Design the repeating link of a wall ornament: a flat hamsa hand, fingers up, with a thumb on each side. Five hang in a column and a plain end hand closes it.

Datum: the upper link point, on the hand's upright centre line.

- The lower link point is 40.3 mm below the datum, on the same line.
- At each point a bought wire ring, 8 mm outside diameter, 1 mm wire, passes loosely from front to back.
- Hands repeat every 47.7 mm, with 1 to 3 mm between them at the closest point, and swing at least 20° to either side.
- The faces are flat; the front takes a 25 mm picture, the back a 24 mm label.
- Width: 45 mm at most.
- Pull: 5 N from point to point.
- Shop limits: holes wider than 0.7 of the sheet thickness; 1.5 mm of material between hole and edge.
- Dry rooms; 2,500 a year.

I cut the hand by laser from 3 mm birch plywood, whose crossed grain suits narrow webs round the holes, and wipe it with dark oil stain. The curved wire needs a 1.4 mm hole and the shop more than 2.1 mm, so the holes are 2.2 mm.

Each hole sits in a round lug of 2.6 mm radius, which leaves the required 1.5 mm of wood. The upper lug caps the pointed middle finger. The lower one stands 1.1 mm out of the palm, so the palm's broad edge keeps clear of the fingertips below when they swing. Radii of 3 mm blend both into the outline. At 5 N the webs see about 5 / (2 × 1.5 × 3) = 0.6 MPa in shear.

Over the lugs the hand is 45.5 mm high, which leaves 2.2 mm to the next. The palm is 30 mm wide and the thumbs reach 38 mm, so a 25 mm picture fits above the lower hole.

CAD program (CadQuery, mm):

```python
"""Plaque.

Origin: middle of the palm's base, on one face, with Y up the hand.
The brief's datum, the upper link point, is the hole at Y = 41.8.
"""

import cadquery as cq

PLY = 3  # birch plywood
PALM = [(0, 0), (5, 0.4), (12.5, 5.5), (15, 13.8)]
THUMB_ROOT_R = 1
THUMB_TIP = (19, 18.5)
THUMB_TOP = (16.5, 22.8)
THUMB_SLOPE_R = 15
FINGER_ROOT = (12.9, 26.4)
FINGER_SIDE = 6.5
FINGERTIP_R = 7.4
FINGER_NOTCH = (4.2, 40.3)
MIDDLE_FINGER_Y = 44
MIDDLE_FINGER_R = 8
HOLE_D = 2.2
WEB = 1.5
LUG_R = HOLE_D / 2 + WEB
LUG_BLEND_R = 3
TOP_HOLE_Y = 41.8
LOW_HOLE_Y = 1.5

# the heel of the palm leaves the centreline square to it
HEEL_R = (PALM[1][0] ** 2 + PALM[1][1] ** 2) / (2 * PALM[1][1])


def hand():
    """Palm, two thumbs and three fingers."""
    return (
        cq.Workplane("XY")
        .moveTo(*PALM[0])
        .radiusArc(PALM[1], -HEEL_R)
        .tangentArcPoint(PALM[2], relative=False)
        .tangentArcPoint(PALM[3], relative=False)
        .threePointArc(THUMB_TIP, THUMB_TOP)
        .radiusArc(FINGER_ROOT, -THUMB_SLOPE_R)
        .line(0, FINGER_SIDE)
        .radiusArc(FINGER_NOTCH, -FINGERTIP_R)
        .radiusArc((0, MIDDLE_FINGER_Y), -MIDDLE_FINGER_R)
        .mirrorY()
        .extrude(PLY)
        .edges("|Z")
        .filter(lambda e: abs(e.Center().y - PALM[-1][1]) < 0.01)
        .fillet(THUMB_ROOT_R)
    )


def lug(y):
    return cq.Workplane("XY").center(0, y).circle(LUG_R).extrude(PLY)


plaque = hand()
plaque = plaque.union(lug(TOP_HOLE_Y)).edges("|Z").edges(">Y").fillet(LUG_BLEND_R)
plaque = plaque.union(lug(LOW_HOLE_Y)).edges("|Z").edges("<Y").fillet(LUG_BLEND_R)

holes = (
    cq.Workplane("XY")
    .pushPoints([(0, TOP_HOLE_Y), (0, LOW_HOLE_Y)])
    .circle(HOLE_D / 2)
    .extrude(PLY)
)

result = plaque.cut(holes)
```
